- Job: the middle band of a small steering servo's body. It surrounds the motor and electronics and carries off about 1 W of lasting motor heat.
- Datum: centre of the 40 x 20 mm outline, lower end face at z = 0. The upper end face is at z = 19.
- Motor: 16 mm across, upright at x = -10.3. A locating ring of the gear deck, 16.0 mm across, enters from above round the same axis.
- Gear deck: a boss 5.8 mm across at x = -1.3 hangs 1.8 mm below the upper face.
- Potentiometer cup: 15.2 mm across at x = 9.7. Locating lugs from both ends measure 17.0 mm over their outsides.
- Four 2 mm screws run right through at x = ±17.2, y = ±7.2 and clamp the stack.
- A thin seal ring bears on each end face, between 0.54 and 1.3 mm in from the outline.
- Splashes, mud, parcel drops. 50,000 a year.

Almost everything here runs straight through from end to end, so an extruded section in aluminium 6063-T6, sawn to length, gives the shape without draft. The metal also spreads the motor's heat round the whole band. Both ends are milled, because a thin seal ring needs a flat face.

The motor gets a 16.2 mm bore. The other side is a pocket 17.2 mm wide, which leaves 0.1 mm a side for the lugs. That makes the outer wall 1.4 mm, just enough to back a seal reaching 1.3 mm in. A 1.2 mm web parts bore and pocket.

The screw channels open into these two rooms. The die then has two stout cores and no slender ones for 2 mm screws.

The web lies in the way of the deck's boss, so a 7 x 7 mm notch, 2.2 mm deep, is milled through it. A 0.3 mm chamfer leads the locating ring into the bore. Tumbling and anodising finish the surface.

The part in build123d (millimetres):

```python
"""Middle case. The origin lies 7.2 mm below the brief's datum: the end faces are at z = 7.2 and z = 26.2."""

import math
from build123d import *

CASE_L = 40
CASE_W = 20
FRAME_TOP = 7.2
MIDDLE_TOP = 26.2
LEAD_IN = 0.3  # chamfer at the mouth of the motor's bore
SCREW_X, SCREW_Y = 17.2, 7.2  # four case screws
STAGES = [(0.3, 10, 50, 0.4), (0.3, 11, 49, 0.5), (0.4, 10, 35, 0.4), (0.5, 12, 32, 0.3)]  # module, pinion, wheel, shift
CENTRES = [module * (pinion + wheel) / 2 for module, pinion, wheel, shift in STAGES]
OUTPUT_X = 9.7
CENTRE_X = OUTPUT_X - CENTRES[3]
MOTOR_X = CENTRE_X - CENTRES[0]
MOTOR_BORE = 16.2
MIDDLE_CHAMFER = 0.7
MIDDLE_WALL, MOTOR_WALL, EAR_X, WEB_X, PORT_W, PORT_WALL = 1.4, 1.2, -14.5, -4.6, 2.4, 1.1
PROFILE_R = 0.4
NOTCH_W, NOTCH_H = 7, 2.2  # clears the deck's centre boss
ON_FLOOR = (Align.CENTER, Align.CENTER, Align.MIN)
CUT = Mode.SUBTRACT


def slope(degrees):
    return math.tan(math.radians(degrees))


def drawn(sketch, z0, z1, draft=0):
    """The sketch drawn out from z0 up or down to z1, narrowing by the draft."""
    if draft < 0:
        with BuildSketch() as wide:
            offset(sketch, abs(z1 - z0) * slope(-draft))
        return drawn(wide.sketch, z1, z0, -draft)
    with BuildPart() as body:
        with BuildSketch(Plane.XY.offset(z0)):
            add(sketch)
        extrude(amount=abs(z1 - z0), taper=draft)
        if z1 < z0:
            mirror(about=Plane.XY.offset(z0), mode=Mode.REPLACE)
    return body.part


def middle_section():
    """The extrusion: a bore for the motor, a pocket for the electronics and four screw channels."""
    inner_x, inner_y = CASE_L / 2 - MIDDLE_WALL, CASE_W / 2 - MIDDLE_WALL
    bore_r, web_r = MOTOR_BORE / 2, MOTOR_BORE / 2 + MOTOR_WALL
    on_circle = lambda radius, x: (x, math.sqrt(radius ** 2 - (x - MOTOR_X) ** 2))
    ear, web = on_circle(bore_r, EAR_X), on_circle(web_r, WEB_X)
    port_x, port_y = SCREW_X - PORT_W / 2, SCREW_Y - PORT_W / 2
    with BuildSketch() as voids:
        with BuildLine():
            # The motor's bore opens into the two screw channels at its end
            RadiusArc(ear, (MOTOR_X + bore_r, 0), bore_r)
            Polyline(ear, (-port_x, ear[1] - PORT_WALL / 2), (-port_x, inner_y), (-inner_x, inner_y), (-inner_x, 0))
            mirror(about=Plane.XZ)
        make_face()
        with BuildLine():
            # The pocket, with two legs beside each screw channel: one from the side wall, one from the end wall
            RadiusArc(web, (MOTOR_X + web_r, 0), web_r)
            Polyline(web, (WEB_X, inner_y), (port_x - PORT_WALL, inner_y), (port_x - PORT_WALL, port_y + 0.5), (port_x, port_y + 0.5),
                     (port_x, inner_y), (inner_x, inner_y), (inner_x, port_y), (port_x + 1, port_y), (port_x + 1, port_y - PORT_WALL),
                     (inner_x, port_y - PORT_WALL), (inner_x, 0))
            mirror(about=Plane.XZ)
        make_face()
        fillet([v for v in voids.vertices() if abs(v.Y) > 1], PROFILE_R)
    with BuildSketch() as section:
        Rectangle(CASE_L, CASE_W)
        chamfer(section.vertices(), MIDDLE_CHAMFER)
        fillet(section.vertices(), PROFILE_R)
        add(voids.sketch, mode=CUT)
    return section.sketch


with BuildPart() as case:
    add(drawn(middle_section(), FRAME_TOP, MIDDLE_TOP))
    with Locations((CENTRE_X, 0, MIDDLE_TOP - NOTCH_H)):
        Box(NOTCH_W, NOTCH_W, NOTCH_H, align=ON_FLOOR, mode=CUT)
    with Locations((MOTOR_X, 0, MIDDLE_TOP - 1)):
        Cone(MOTOR_BORE / 2 + LEAD_IN - 1, MOTOR_BORE / 2 + LEAD_IN, 1, align=ON_FLOOR, mode=CUT)

result = case.part
```
